Culture plates stand on this shelf in a humid incubator, and warm air has to rise through it.

- **Cargo:** at least twelve plates of 127.76 × 85.48 mm, 6 kg in all.
- **Rails:** one each side, 454 mm between their webs. Each has a ledge 16 mm wide and, 14 mm above it, a lip 7 mm wide.
- **Depth:** an air duct stands behind, and its face is the datum and the shelf's stop. The ledges end 454 mm in front of it and the chamber's mouth is at 486 mm.
- **Motion:** slides out 200 mm with an even load without tipping, and comes right out for cleaning.
- **Plates must not slide off the back** against the duct.
- **Surroundings:** 37 to 45 °C, 95% humidity; autoclaved at 121 °C.
- **Quantity:** four per cabinet, 12,000 a year.

Twelve plates are asked for; a 450 × 450 mm shelf takes fifteen. Three lengths make 383 mm of the 440 mm between the rails' lips, and five widths make 427 mm of the depth. Drawn out 200 mm, its middle is at 425 mm, still 29 mm behind the ledges' ends.

It is punched and bent from 1 mm stainless 304. Left flat, that sheet would sag 5 × 76 N × 450³ / (384 × 193,000 × 37.5) = 12 mm under plates and its own weight. So all four edges are turned. The sides go down 12 mm and run on the ledges, with 2 mm of play under the lips. The front goes down too. The back goes up 12 mm and stops the plates.

The back edge ends 14 mm short of each side, so it passes between the lips. The corners stay open for rinsing.

Air rises through 144 holes of 10 mm, 34 mm apart. Sag with the holes is to be tested.

The model, in CadQuery:

```python
"""Shelf. The duct's face is at y = -225, the front looks to +Y, and the ledges' tops are at z = 0."""

import cadquery as cq

T = 1
SHELF_W, SHELF_H, SHELF_HOLE, SHELF_HOLE_PITCH = 450, 12, 10, 34

half = SHELF_W / 2

# top with a flange down at each side
sides = (
    cq.Workplane("XZ")
    .moveTo(half, 0)
    .lineTo(half, SHELF_H - 2 * T)
    .tangentArcPoint((-2 * T, 2 * T))
    .lineTo(2 * T - half, SHELF_H)
    .tangentArcPoint((-2 * T, -2 * T))
    .lineTo(-half, 0)
    .lineTo(T - half, 0)
    .lineTo(T - half, SHELF_H - 2 * T)
    .tangentArcPoint((T, T))
    .lineTo(half - 2 * T, SHELF_H - T)
    .tangentArcPoint((T, -T))
    .lineTo(half - T, 0)
    .close()
    .extrude(half - 3, both=True)
)

# top with one flange down and the other up
ends = (
    cq.Workplane("YZ")
    .moveTo(half, 0)
    .lineTo(half, SHELF_H - 2 * T)
    .tangentArcPoint((-2 * T, 2 * T))
    .lineTo(2 * T - half, SHELF_H)
    .tangentArcPoint((-T, T))
    .lineTo(T - half, 2 * SHELF_H)
    .lineTo(-half, 2 * SHELF_H)
    .lineTo(-half, SHELF_H + T)
    .tangentArcPoint((2 * T, -2 * T))
    .lineTo(half - 2 * T, SHELF_H - T)
    .tangentArcPoint((T, -T))
    .lineTo(half - T, 0)
    .close()
    .extrude(half - 14, both=True)
)

holes = (
    cq.Workplane("XY", origin=(0, 0, SHELF_H))
    .rarray(SHELF_HOLE_PITCH, SHELF_HOLE_PITCH, 12, 12)
    .circle(SHELF_HOLE / 2)
    .extrude(-4)
)

result = sides.union(ends).cut(holes)
```
